On top of a drone's electronics stack, this piece carries a 450 g spinning lidar with an 88 mm base. From the lidar's axis, four M3 pillars below stand at (±45, ±47.5) mm, the lidar has four M3 threads on a 60 mm circle at 45 degrees to those axes, and an interface board hangs underneath from M3 feet at (±34, -40) mm. A computer fan beneath draws air that should also cool the lidar's base, a hard landing may reach 10 g, and three pieces a year are enough.

The load is small: 0.45 × 9.81 × 10 = 44 N. Across the 95 mm between pillars, and with only 62 mm of width left beside an opening, a 2 mm sheet sees about 44 × 95 / 4 / 41 = 25 MPa. Phenolic laminate bears that easily, weighs about half as much as aluminium and insulates the board hung below it.

I rout it from flat sheet, drilling the holes in the same setting. The outline, 102 x 107 mm, leaves 6 mm from each pillar's centre to the edge, with 6 mm corner radii. A 40 mm hole in the middle lets the fan's air reach the underside of the lidar's base, which covers it, and stays inside the lidar's screw circle. All ten screw holes are 3.4 mm, so they forgive small errors between pillars and lidar.

The part in CadQuery (millimetres):

```python
"""Lidar deck."""

import math
import cadquery as cq

M3_CLEAR = 3.4
PLATE = 2
PILLAR_X, PILLAR_Y = 45, 47.5  # hole pattern of the 102 mm computer board
DECK = (102, 107)
LIDAR_PCD = 60
INTERFACE_SCREWS = ((-34, -40), (34, -40))
QUADRANTS = ((1, 1), (-1, 1), (-1, -1), (1, -1))  # rear right, rear left, front left, front right


def polar(radius, angle):
    return radius * math.cos(math.radians(angle)), radius * math.sin(math.radians(angle))


def grid(pitches, y=0):
    """The four corners of a rectangle about (0, y)."""
    return [(sx * pitches[0] / 2, y + sy * pitches[1] / 2) for sx, sy in QUADRANTS]


LIDAR_HOLES = [polar(LIDAR_PCD / 2, 45 + 90 * k) for k in range(4)]
PILLAR_HOLES = grid((2 * PILLAR_X, 2 * PILLAR_Y))

deck = (
    cq.Workplane("XY")
    .rect(*DECK)
    .extrude(PLATE)
    .edges("|Z")
    .fillet(6)
)
# the computer's fan cools the lidar's base through it
deck = deck.cut(cq.Workplane("XY").circle(20).extrude(PLATE))
deck = deck.cut(
    cq.Workplane("XY")
    .pushPoints([*PILLAR_HOLES, *LIDAR_HOLES, *INTERFACE_SCREWS])
    .circle(M3_CLEAR / 2)
    .extrude(PLATE)
)

result = deck
```
